This is the trough and back of a dredging head, round a 170 mm auger turning across the robot. Datum: the auger's axis and the head's middle; the ground is 150 mm below.

- End plates close it at 394 mm each side.
- A screen closes the front. Its inner face runs from 49 mm ahead and 127 up, over a knee 113 ahead and 4 up, to 113 ahead and 128 down.
- A scraper 760 mm wide bolts under the floor with M8 at 100 and 300 mm each side. Deposit comes in ahead of it, with stones up to 20 mm.
- A pump with a 100 mm inlet draws from behind through a duct 110 mm wide, centred 15 mm to the right.
- The gearbox goes in from inside. Its 130 × 64 mm flange ends up above the hood, centred 40 mm aft.

The scraper may push back with 3.4 kN. Painted; 60 a year.

One sheet of 5 mm S235 does the whole job: laser-cut with all its openings, then rolled between a flat floor and a flat top lip.

The back has a 114 mm outside radius, centred 10 mm aft of the auger and 14 above it. The floor slopes 12 degrees down toward the front and passes 12 mm below the flights, so lifted deposit has a short ramp to climb.

Four mouths of 166 × 64 mm let it in across nearly the full width, with 24 mm webs between them. The scraper's bolt holes lie behind the mouths, so its push goes into unbroken floor.

The suction port is 110 mm wide and about 163 mm along the curve, more than twice the pump inlet's area, which keeps the entry slow. A window 134 mm wide in the top lets the gearbox flange through.

CAD program (CadQuery, mm):

```python
"""Hood."""

import math
import cadquery as cq

PLATE = 5
CLEAR = {3: 3.4, 4: 4.5, 5: 5.5, 6: 6.6, 8: 9, 10: 11, 12: 13.5, 14: 15.5, 16: 17.5}  # clearance holes, ISO 273
HEAD_HALF = 400
END_T = 6
HOOD_AT, HOOD_R, TROUGH_SLOPE, TROUGH_L = (10, 14), 114, 12, 148.5  # the round back lies above the auger's axis; the floor runs down from it, 12 mm clear of the flights
HOOD_TOP = HOOD_AT[1] + HOOD_R
MOUTH, MOUTH_FROM, MOUTH_PITCH, MOUTHS = (166, 64), 14, 190, 4  # the openings in the floor, behind the screen's foot
SCRAPER_BOLT_AT = 112
HOOD_HALF = HEAD_HALF - END_T
SCREEN_T = 3
SCREEN_SECTION = [(-52, HOOD_TOP), (-116, 5), (-116, -HOOD_TOP)]  # about the auger's axis
SCRAPER_BOLT_XS = (-300, -100, 100, 300)
NECK_FLANGE = (130, 64)
DUCT_W, DUCT_ANGLES = 110, (-55, 27)  # suction port in the hood
PUMP_AT = (-15, -235, 240)


def polar(r, angle):
    return r * math.cos(math.radians(angle)), r * math.sin(math.radians(angle))


def inside(points, t):
    """The line that runs t to the left of the given one."""
    corners = [cq.Vector(*p) for p in points]
    normals = [cq.Vector(0, 0, 1).cross((b - a).normalized()) for a, b in zip(corners, corners[1:])]
    pairs = zip(normals[:1] + normals, normals + normals[-1:])
    return [(p + (m + n) * (t / (1 + m.dot(n)))).toTuple()[:2] for p, (m, n) in zip(corners, pairs)]


def round_hood(angle, r=HOOD_R):
    """A point of the hood's round back, about the auger's axis; the angle rises from aft."""
    y, z = polar(r, angle)
    return HOOD_AT[0] + y, HOOD_AT[1] + z


SCREEN_INSIDE = inside(SCREEN_SECTION, SCREEN_T)
HOOD_LIP = SCREEN_INSIDE[0][0] + 0.5  # the upper front edge
TROUGH = cq.Location((0, *round_hood(TROUGH_SLOPE - 90)), (1, 0, 0), TROUGH_SLOPE) * cq.Location((0, -TROUGH_L, 0))  # the floor's underside, from its front edge
SCRAPER_BOLTS = [(x, SCRAPER_BOLT_AT) for x in SCRAPER_BOLT_XS]
GEAR_WINDOW = (NECK_FLANGE[0] + 4, 53, -12)  # width, rear edge in degrees, front edge


def hood_window(x, width, start, end):
    """What is cut from the hood's round back between two angles."""
    corners = [HOOD_AT] + [round_hood(a, 2 * HOOD_R) for a in (start, (start + end) / 2, end)]
    return cq.Workplane("YZ", origin=(x - width / 2, 0, 0)).polyline(corners).close().extrude(width)


inner, heel = HOOD_R - PLATE, TROUGH_SLOPE - 90
lip, inner_lip = ((TROUGH * cq.Location((0, 0, z))).toTuple()[0][1:] for z in (0, PLATE))
floor = cq.Plane(TROUGH)

mouths = (
    cq.Workplane(floor)
    .center(0, MOUTH_FROM + MOUTH[1] / 2)
    .rarray(MOUTH_PITCH, 1, MOUTHS, 1)
    .rect(*MOUTH)
    .extrude(PLATE)
    .edges(cq.selectors.ParallelDirSelector(floor.zDir))
    .fillet(8)
)
bolt_holes = cq.Workplane(floor).pushPoints(SCRAPER_BOLTS).circle(CLEAR[8] / 2).extrude(PLATE)

hood = (
    cq.Workplane("YZ")
    .moveTo(*round_hood(90))
    .lineTo(HOOD_LIP, HOOD_TOP)
    .lineTo(HOOD_LIP, HOOD_TOP - PLATE)
    .lineTo(*round_hood(90, inner))
    .threePointArc(round_hood(0, inner), round_hood(heel, inner))
    .lineTo(*inner_lip)
    .lineTo(*lip)
    .lineTo(*round_hood(heel))
    .threePointArc(round_hood(0), round_hood(90))
    .close()
    .extrude(HOOD_HALF, both=True)
    .cut(hood_window(PUMP_AT[0], DUCT_W, *DUCT_ANGLES))
    .cut(hood_window(0, GEAR_WINDOW[0], GEAR_WINDOW[1], 90))
    .cut(
        cq.Workplane("XY")
        .box(GEAR_WINDOW[0], HOOD_AT[0] - GEAR_WINDOW[2], HOOD_TOP, centered=(True, False, False))
        .translate((0, GEAR_WINDOW[2], 0))
    )
    .cut(mouths)
    .cut(bolt_holes)
)

result = hood
```
